Where a servo's leads leave its plastic housing, they need a seal and strain relief that can be added after the plugs are fitted. The hole is 12 mm in a 2 mm wall, and through its centre line run, side by side, a flat ribbon of three 1.5 mm cores in the middle and a 2.2 mm power lead 3.9 mm to either side. A 2.5 mm wide cable tie inside the housing has to grip the leads through the seal. It goes in from inside by hand; 6,000 pieces are needed a year, two to a servo, and the mould may have only two plates.

Since the plugs are already on, the seal must close round the leads from the side. It is split through the plane of the cores, and both halves come out alike, so one plain mould in EPDM serves for both, parting at the flat face.

Each half has grooves a little smaller than the cores: half-round ones of 2.0 mm for the 2.2 mm leads, and between them a flat one, 4.4 mm wide and 0.7 mm deep, so that the closed halves leave 1.4 mm for the 1.5 mm ribbon. Closing the halves squeezes the rubber onto the insulation.

The waist is 12.3 mm for the 12 mm hole and 2 mm long for the wall. A conical lip, 11 mm at its nose and 13.6 mm at its base, pushes through from inside and snaps out behind the wall. A 15 mm flange stops it from following.

Behind the flange, a spigot 12 mm across and 3 mm long takes the 2.5 mm tie. Drawn tight, the tie holds the halves together and clamps the leads, so a pull ends at the flange and wall.

The part in OpenSCAD (millimetres):

```openscad
// Grommet. One half, on the +X side of the cores.

$fn = 96;
eps = 0.01;

housing_wall = 2;
grommet_hole = 12;
signal_wire = 1.5;

grommet_waist = grommet_hole + 0.3;
grommet_lip_d = 13.6;
grommet_nose_d = 11;
grommet_lip = 2;
grommet_edge = 0.5;

grommet_flange_d = 15;
grommet_flange_t = 1.5;
grommet_spigot_d = 12;
grommet_spigot_l = 3;
grommet_shoulder = -housing_wall - grommet_flange_t;
grommet_end = grommet_shoulder - grommet_spigot_l;

// the ribbon lies between the power cores
power_groove = 2;
power_way = 3.9;
ribbon_groove = 1.4;

// Points of an arc of radius r about c, from angle a to angle b.
function arc(c, r, a, b, steps = 24) =
    [for (i = [0:steps]) let (t = a + (b - a) * i / steps) c + r * [cos(t), sin(t)]];

// Conical lip, waist, flange and the tie's spigot; the housing's outside lies on z = 0.
module grommet_profile() {
    // angle between the nose's flat end and its cone
    nose_turn = atan2(grommet_lip - grommet_edge, (grommet_lip_d - grommet_nose_d) / 2);
    nose_centre = [grommet_nose_d / 2 - grommet_edge * tan(nose_turn / 2), grommet_lip - grommet_edge];
    spigot_centre = [grommet_spigot_d / 2 - grommet_edge, grommet_end + grommet_edge];

    polygon(concat(
        [[0, grommet_lip]],
        arc(nose_centre, grommet_edge, 90, 90 - nose_turn),
        [
            [grommet_lip_d / 2, grommet_edge],
            [grommet_lip_d / 2, 0],
            [grommet_waist / 2, 0],
            [grommet_waist / 2, -housing_wall],
            [grommet_flange_d / 2, -housing_wall],
            [grommet_flange_d / 2, grommet_shoulder],
            [grommet_spigot_d / 2, grommet_shoulder]
        ],
        arc(spigot_centre, grommet_edge, 0, -90),
        [[0, grommet_end]]
    ));
}

module grooves() {
    hull()
        for (y = [-signal_wire, signal_wire])
            translate([0, y]) circle(d = ribbon_groove);
    for (y = [-power_way, power_way])
        translate([0, y]) circle(d = power_groove);
}

module grommet() {
    difference() {
        rotate([0, 0, -90])
            rotate_extrude(angle = 180)
                grommet_profile();
        translate([0, 0, grommet_end - eps])
            linear_extrude(grommet_lip - grommet_end + 2 * eps)
                grooves();
    }
}

grommet();
```
